- Lowest cross member at the front of a welded laser-cutter frame. It joins both sides and carries the front castors.
- Datum: x from the bed's middle, heights from the floor.
- Two legs, 100 mm square, stand on it at x = -740 and 740; their lower ends are at 210. A 100 mm square tie meets its rear face at each leg.
- Panel posts meet its ends; their inner faces are at x = -863 and 1,023.
- Two castor plates bear underneath at height 110, centred at x = -650 and 810, each with four M8 screws on 90 x 56 mm.
- Two magnetic door catches sit on the front face at x = 30 and 130, height 185, each with two M3 screws 32 mm apart.
- Load: 300 kg per castor when rolling, up to 600 kg on an uneven floor.
- Dusty workshop; 200 a year.

The legs and castor plates leave a height of 100 mm, and a leg 100 mm square wants a seat of its own width. A 100 x 100 mm square tube gives both. It is sawn to 1,886 mm, the distance between the posts.

Bending does not set the wall. The worst castor stands 90 mm from its leg, so 600 kg gives about 530 N m, and with 8 mm of wall the stress stays below 10 MPa. The threads set it: 8 mm lets the M8 castor screws bite over one full diameter in the tube itself, with no nuts inside a closed section. The M3 catch screws use the same wall.

All these holes belong to this one member, so they are drilled and tapped in a jig before welding. S235 welds readily to the legs, ties and posts. Paint follows after welding, with the threads masked.

CAD program (CadQuery, mm):

```python
"""Front sill. x = 0 is the bed's middle; y = 0 and z = 0 lie on the tube's axis, 160 above the floor."""

import cadquery as cq

SIDES = (-1, 1)
BODY_X = {-1: -905, 1: 1065}
BODY_MID = 80
PANEL_T = 2
LEG_TUBE = (100, 100, 8, 16)
POST_TUBE = (40, 80, 4, 8)
SILL_Z = (110, 210)
POST_IN = {s: BODY_X[s] - s * (PANEL_T + POST_TUBE[0]) for s in SIDES}
CASTOR_X = 730
CASTOR_HOLES = [(x, y) for x in (-45, 45) for y in (-28, 28)]
CATCH_X, CATCH_Z, CATCH_SCREW = (30, 130), 185, 16


def rounded_bar(width, height, radius):
    return (
        cq.Workplane("YZ", origin=(POST_IN[-1], 0, 0))
        .rect(width, height)
        .extrude(POST_IN[1] - POST_IN[-1])
        .edges("|X")
        .fillet(radius)
    )


def sill():
    width, height, wall, radius = LEG_TUBE
    return rounded_bar(width, height, radius).cut(
        rounded_bar(width - 2 * wall, height - 2 * wall, radius - wall)
    )


def castor_holes():
    return (
        cq.Workplane("XY", origin=(0, 0, -LEG_TUBE[1] / 2))
        .pushPoints([(BODY_MID + s * CASTOR_X + x, y) for s in SIDES for x, y in CASTOR_HOLES])
        .circle(8 / 2)
        .extrude(LEG_TUBE[2])
    )


def catch_holes():
    return (
        cq.Workplane("XZ", origin=(0, -LEG_TUBE[0] / 2, 0))
        .pushPoints([(x + s * CATCH_SCREW, CATCH_Z - sum(SILL_Z) / 2) for x in CATCH_X for s in SIDES])
        .circle(3 / 2)
        .extrude(-LEG_TUBE[2])
    )


result = sill().cut(castor_holes()).cut(catch_holes())
```
